Water leaves a chiller's tank near its foot and runs to the pump. This part leads it through the tank's wall into a pipe elbow. Distances count from the wall's outer face.

- Wall: stainless sheet, 1.2 mm thick, with a 33.9 mm hole. The joint must be permanent and watertight under 0.5 m of water.
- Outside, 8 mm of foam is pushed on over the part before the elbow is fitted.
- Elbow: Rp1 female, its face 14 mm out, thread engagement 14 mm.
- Inside, a strainer's plate stands 15 mm in. Water must reach the bore freely from the space before it.
- Flow 66 L/min, on the pump's suction side.
- Water at 10 to 25 °C, possibly distilled.
- One per chiller, 600 a year.

A short piece of one-inch pipe does this job: 33.7 mm outside, 27.3 mm bore, 33 mm long. It is faced on the lathe and threaded R1 at one end only. The other end stays plain and is welded into the wall, so it is stainless 304 like the sheet, and is passivated with the tank.

The length follows from the neighbours. The elbow's face at 14 mm plus 14 mm of thread puts the outer end at 28 mm, and 5 mm more passes through the wall. That leaves 3.8 mm standing inside, enough of an edge for a fillet weld on either face.

The thread is 17 mm long and so stops 11 mm from the wall. Only plain pipe lies in the foam.

The inner end is 10 mm from the strainer's plate. The ring between them is π × 27.3 × 10 = 860 mm², more than the bore's 585 mm², so the plate doesn't choke the suction. At 66 L/min the bore sees 1.9 m/s.

The model, in CadQuery:

```python
"""Tank nipple. z = 0 lies on the threaded outer end and z points into the tank; the wall's outer face is at z = 28."""

import cadquery as cq

G1 = 33.249
PIPE_D, PIPE_BORE = 33.7, 27.3  # 1 inch pipe, ISO 1127
LEAD_IN = 1.5  # chamfer down to the thread's root
ENGAGE, SPARE_THREAD = 14, 3  # how far the pipe thread is screwed in, and how much further it is cut
NIPPLE_L = 33

land = ENGAGE + SPARE_THREAD

nipple = (
    cq.Workplane("XZ")
    .polyline([
        (PIPE_BORE / 2, 0),
        (G1 / 2 - LEAD_IN, 0),
        (G1 / 2, LEAD_IN),
        (G1 / 2, land),
        (PIPE_D / 2, land + 0.5),
        (PIPE_D / 2, NIPPLE_L),
        (PIPE_BORE / 2, NIPPLE_L),
    ])
    .close()
    .revolve(360, (0, 0), (0, 1))
)

result = nipple
```
